A circuit board carrying 120 V stands beside the suction motor in a robot vacuum's dock. The motor's exhaust carries carbon dust, which must not settle on the board. A fixed wall already shields the side toward the motor; the part closes the rest. Datum: x from the wall's motor side, y from the board's front edge, z from the base plate.

- Fixed wall: x 0 to 1.9, y 0.1 to 93.9, 42 mm high, with notches in its top for leads, 4.5 mm deep, at y 0.1 to 17, 61 to 77 and 79.5 to 85.5.
- Board: x 2.1 to 35.1, y 0 to 94, leads above it up to z 41.3.
- Screw boss for 2.9 mm screws: x -3, y 57, top at z 42.
- Dock's outer shell: inner face at x 46.7. Its rear corner curves round x 5.8, y 74 with a radius of 40.9.
- Two screw bosses on the base plate: nearest point x 37.2, at y 3 and 67, top at z 4.4.
- Dust pipe, glued in after the cover: hangs over it at y 12 to 44, from z 72.6 up.
- It goes on from above, after the wiring, and must come off for repair.
- Flame-retardant, as near all mains parts.

Three sides and the top are open, so the cover is a roof with three walls, moulded in flame-retardant ABS. It drops over the board and stands on the base plate.

The walls are 1.5 mm thick and clear the board by about 0.3 to 0.4 mm. The front and rear walls reach past the ends of the fixed wall, with 0.5 mm of play at each of those corners. Left bare, these slits would be open over about 40 mm² in all, and carbon could reach the board. The base plate's designer is therefore asked to glue a strip of soft flame-retardant foam to each end of the fixed wall over its full height, 0.8 mm thick, which the cover squeezes to 0.5 mm. The far rear corner lies 38.1 mm from the centre of the shell's curve, so it clears the shell by 2.8 mm. The far wall clears the base plate's screw bosses by 0.2 mm.

The roof is 1.8 mm thick with its underside at z 42. It rests on the fixed wall, closes the notches from above and leaves 0.7 mm over the thickest lead. The roof alone would leave the notches open toward the motor round the leads, about 140 mm² in all, and carbon could reach the board. The base plate's designer is therefore also asked for a plug of the same foam in each notch, 8 mm thick and 6 mm high above the notch's floor, because one as thin as the wall would buckle. A groove in its underside, 5 mm deep, sets it astride the wall, and it is glued to both faces, so it reaches 3 mm to each side and can't lean. Over the notches the roof has eaves that reach 3 mm past the wall toward the motor. They let it press on the plug's full thickness, and between roof and notch floor the foam is squeezed to 4.5 mm. The plug is slit from above, so the leads are pressed in before the cover goes on and stay there when it comes off. The front notch is open at the wall's end, so its plug must reach the cover's front wall. Without the plugs and strips the cover doesn't keep carbon off the board, so the dock must not be built without them.

One tab reaches over the boss for a single screw. If the cover turns about it, the board's edges stop it within 1°, so a second screw would only add work. For repair, with the shell off, the cover is unscrewed, lifted 5 mm over the base plate's screw bosses and drawn out sideways, away from the motor; straight up, the dust pipe would stop it after 29 mm. The walls lean by 0.5° to leave the mould.

CAD program (CadQuery, mm):

```python
"""Board cover, drawn in the dock's coordinates: the brief's datum lies at x 78.7, y 129, z 4."""

import math
import cadquery as cq

CLEAR = 3.3
BASE_Z = (1, 4)
BAY_Z = 46
BAY_WALL = 1.5
PLUG_SIDE = 3  # how far a notch's foam plug reaches to each side of the fixed wall
BOARD_BAY = (78.7, 115.7, 127.1, 224.9, 186, [(127, 146), (190, 206), (208.5, 214.5)])  # fixed wall, far side, front, back, screw, notches for leads


def prism(x0, x1, y0, y1, r, z0, z1, draft):
    """A rectangle with rounded corners extruded from z0 to z1, narrowing by the draft as it goes."""
    outline = cq.Sketch().rect(x1 - x0, y1 - y0).vertices().fillet(r)
    return (
        cq.Workplane("XY", origin=((x0 + x1) / 2, (y0 + y1) / 2, z0))
        .placeSketch(outline)
        .extrude(z1 - z0, taper=draft)
    )


def bay_room(bay):
    x0, x1, y0, y1 = bay[:4]
    return prism(x0 - 8, x1 - BAY_WALL, y0 + BAY_WALL, y1 - BAY_WALL, 0.5, BASE_Z[1], BAY_Z, 0.5)


bay = BOARD_BAY

x0, x1, y0, y1, y, notches = bay
cover = prism(x0, x1, y0, y1, 0.7, BASE_Z[1], BAY_Z + 1.8, 0.5)

# screw lug, its sides tangent to circles of radius 3.8 and 6
angle = math.acos((3.8 - 6) / 6)
c, s = math.cos(angle), math.sin(angle)
lug = (
    cq.Workplane("XY", origin=(x0, y, BAY_Z))
    .moveTo(3 + 6 * c, 6 * s)
    .lineTo(-3 + 3.8 * c, 3.8 * s)
    .threePointArc((-3 - 3.8, 0), (-3 + 3.8 * c, -3.8 * s))
    .lineTo(3 + 6 * c, -6 * s)
    .close()
    .extrude(1.8)
)
cover = cover.union(lug)

# eaves that press on the plugs' full thickness
for start, end in notches:
    start = max(start, y0 + BAY_WALL)
    eave = cq.Workplane("XY", origin=(x0 - PLUG_SIDE, start, BAY_Z)).box(
        PLUG_SIDE + 1, end - start, 1.8, centered=False
    )
    cover = cover.union(eave)

# the room's roof and ends squeeze the foam on the fixed wall
cover = cover.cut(bay_room(bay))
screw_hole = cq.Workplane("XY", origin=(x0 - 3, y, BAY_Z - 1)).circle(CLEAR / 2).extrude(4)
cover = cover.cut(screw_hole)

result = cover
```
